Design the worm that sets the needle angle in a handheld robot. It drives a bronze wheel of module 0.5 with 30 teeth at 11 mm centre distance, and must hold the wheel still when the motor is off. Heights count from the wheel's axis. Below, a plain bush of 3 mm bore reaches from −10.25 to its flange face at −5.25. Above, a thrust washer's face lies at 11.5. The motor's 3 mm shaft, with a flat 1 mm from its centre, comes down through the washer to 5.5. The small motor's own bearings must carry no thrust, which reaches 127 N either way when the arm is knocked. Speed is about 95 rpm. Twelve a year are needed.

Holding without power asks for a shallow thread. One start of module 0.5 on a 7 mm pitch diameter climbs at 4.1 degrees, and friction above 0.07 locks that. The 7 mm also follows from the centre distance: 2 × 11 − 15.

I turn it from stainless 303, which runs well on bronze. The 2.96 mm journal and the thread are cut in one chucking, so they share an axis. The shoulder at −5.25 and the top at 11.45 bear on flange and washer with 0.05 mm of end play, and keep the thrust off the motor.

A 5.55 mm neck above the thread lets the tool run out. The hub above it has a 3.02 mm bore, 6.5 mm deep, and an M2 set screw at 9.2 that presses on the shaft's flat.

The model, in CadQuery:

```python
"""Worm."""

import math
import cadquery as cq

LEAD_IN = 0.3
MODULE = 0.5
WORM_D = 7
BACKLASH = 0.035
WORM_LEAD = math.pi * MODULE
WORM_Z = (-10, -5.25, 4, 6.8, 11.45)  # journal's end, shoulder, end of thread, hub, top
JOURNAL_D, WORM_BORE, WORM_BORE_L, WORM_SCREW_Z = 2.96, 3.02, 6.5, 9.2


def worm_groove():
    """Radius and half width of the worm's groove at its root and at its mouth."""
    slope, half = math.tan(math.radians(20)), WORM_LEAD / 4 + BACKLASH / 2
    return [(WORM_D / 2 + h, half + h * slope) for h in (-1.25 * MODULE, MODULE + 0.2)]


def make_worm():
    end, shoulder, last, hub, top = WORM_Z
    (root, narrow), (mouth, wide) = worm_groove()
    tip, relief = WORM_D / 2 + MODULE, root - 0.1
    helix = cq.Wire.makeHelix(WORM_LEAD, WORM_LEAD, WORM_D / 2)
    turn = (
        cq.Workplane("XZ")
        .polyline([(root, -narrow), (mouth, -wide), (mouth, wide), (root, narrow)])
        .close()
        .sweep(helix, isFrenet=True)
    )
    worm = (
        cq.Workplane("XZ")
        .polyline([
            (0, end), (JOURNAL_D / 2 - 0.3, end), (JOURNAL_D / 2, end + 0.3), (JOURNAL_D / 2, shoulder),
            (relief, shoulder), (tip, shoulder + tip - relief), (tip, last), (relief, last),
            (relief, hub), (tip, hub), (tip, top - 0.3), (tip - 0.3, top), (0, top),
        ])
        .close()
        .revolve(360, (0, 0), (0, 1))
    )
    for k in range(-4, 3):
        worm = worm.cut(turn.translate((0, 0, k * WORM_LEAD)))
    bore = cq.Workplane("XY", origin=(0, 0, top)).circle(WORM_BORE / 2).extrude(-WORM_BORE_L)
    worm = worm.cut(bore).faces(">Z").edges(cq.selectors.RadiusNthSelector(0)).chamfer(LEAD_IN)
    screw = cq.Workplane("YZ", origin=(0, 0, WORM_SCREW_Z)).circle(1).extrude(5)  # M2 set screw
    return worm.cut(screw)


result = make_worm()
```
